We need the lowest board of a glued, white lacquered bookcase. Take the middle of its width as zero, depths from the case's front, and heights from its underside.

It fits between two side panels, 1,140 mm apart and 350 deep. Each has three 10 mm holes, 21 deep, at height 15 and depths 47, 175 and 303. An 18 mm divider stands on it, leaning 13° to the right, with its mid-plane 100 right of zero. The divider's front is at depth 4. Its upright tongue, 8 thick and 6 long, starts at depth 18 and slides in from behind.

Two plinth rails, 45 wide, lie beneath, centred at depths 32.5 and 317.5. Eight 4 mm wood screws come up through them, 25 past the underside, at 160 and 480 either side of zero.

Books weigh 250 N; allow 400 N more through the divider. Nothing may show from the front. Yearly need: 300.

Screws from below, a groove from above and dowels from the ends all share this board, so its thickness matters most. I choose 30 mm MDF, which puts the end holes at mid-thickness.

The screw pilots are 2.8 mm wide and 26 deep: 1 mm deeper than the screws reach, with 4 mm of board left above them. The groove is 8.2 wide and 6.5 deep, giving the tongue 0.1 mm a side for glue and leaving 23.5 mm below. It is a plain upright slot, open at the rear. Its round end stops 13.9 mm behind the front edge, under the divider, so it stays hidden and needs no squaring.

Each end has three 10 mm holes, 31 deep, for 50 mm dowels. They leave 10 mm of board above and below.

The board is sawn, routed on its upper face and bored in a jig. The front and rear edges have a 1 mm radius for the lacquer.

The model, in CadQuery:

```python
"""Bottom, right way up. The origin is on the underside at mid-width and mid-depth; the front edge is at y = -175."""

import cadquery as cq

WIDTH, DEPTH = 1200, 350
FRAME = 30  # thickness of the sides, top and bottom
EASE = 1  # radius on the case's open edges and the plinth's corners, which holds the lacquer
DIVIDER_SETBACK = 4  # behind the frame's front
FOOT_X = 100  # from the case's middle to a divider's foot
TONGUE_W = 8
TONGUE_STOP = 14
FIT = 0.2  # for glue, across the groove
LAP = 6.5  # depth of the groove
CORNER_DOWEL_D, CORNER_DOWEL_EDGE = 10, 31
ROWS = (-128, 0, 128)  # 32 mm system
FRONT_INSET = 10
RAIL = 45  # width of the plinth rails
PILOT = 2.8
PILOT_DEPTH = 26
PLINTH_SCREW_X = (-480, -160, 160, 480)
REAR = DEPTH / 2
SPAN = WIDTH - 2 * FRAME
PLINTH_D = DEPTH - 2 * FRONT_INSET
LONG_RAIL_Y = (PLINTH_D - RAIL) / 2
PLINTH_SCREWS = [(x, y) for x in PLINTH_SCREW_X for y in (-LONG_RAIL_Y, LONG_RAIL_Y)]
GROOVE_W = TONGUE_W + FIT
TONGUE_FRONT = DIVIDER_SETBACK + TONGUE_STOP - REAR

panel = (
    cq.Workplane("XY")
    .box(SPAN, DEPTH, FRAME, centered=(True, True, False))
    .edges("|X")
    .fillet(EASE)
)

dowel_holes = (
    cq.Workplane("YZ", origin=(-SPAN / 2, 0, FRAME / 2))
    .pushPoints([(y, 0) for y in ROWS])
    .circle(CORNER_DOWEL_D / 2)
    .extrude(CORNER_DOWEL_EDGE)
)

# the divider's groove, stopped at the front and open at the rear
groove = (
    cq.Workplane("XY", origin=(FOOT_X, REAR, FRAME - LAP))
    .slot2D(2 * (REAR - TONGUE_FRONT) + GROOVE_W, GROOVE_W, 90)
    .extrude(2 * LAP)
)

pilot_holes = (
    cq.Workplane("XY")
    .pushPoints(PLINTH_SCREWS)
    .circle(PILOT / 2)
    .extrude(PILOT_DEPTH)
)

bottom = (
    panel
    .cut(dowel_holes)
    .cut(dowel_holes.mirror("YZ"))
    .cut(groove)
    .cut(pilot_holes)
)

result = bottom
```
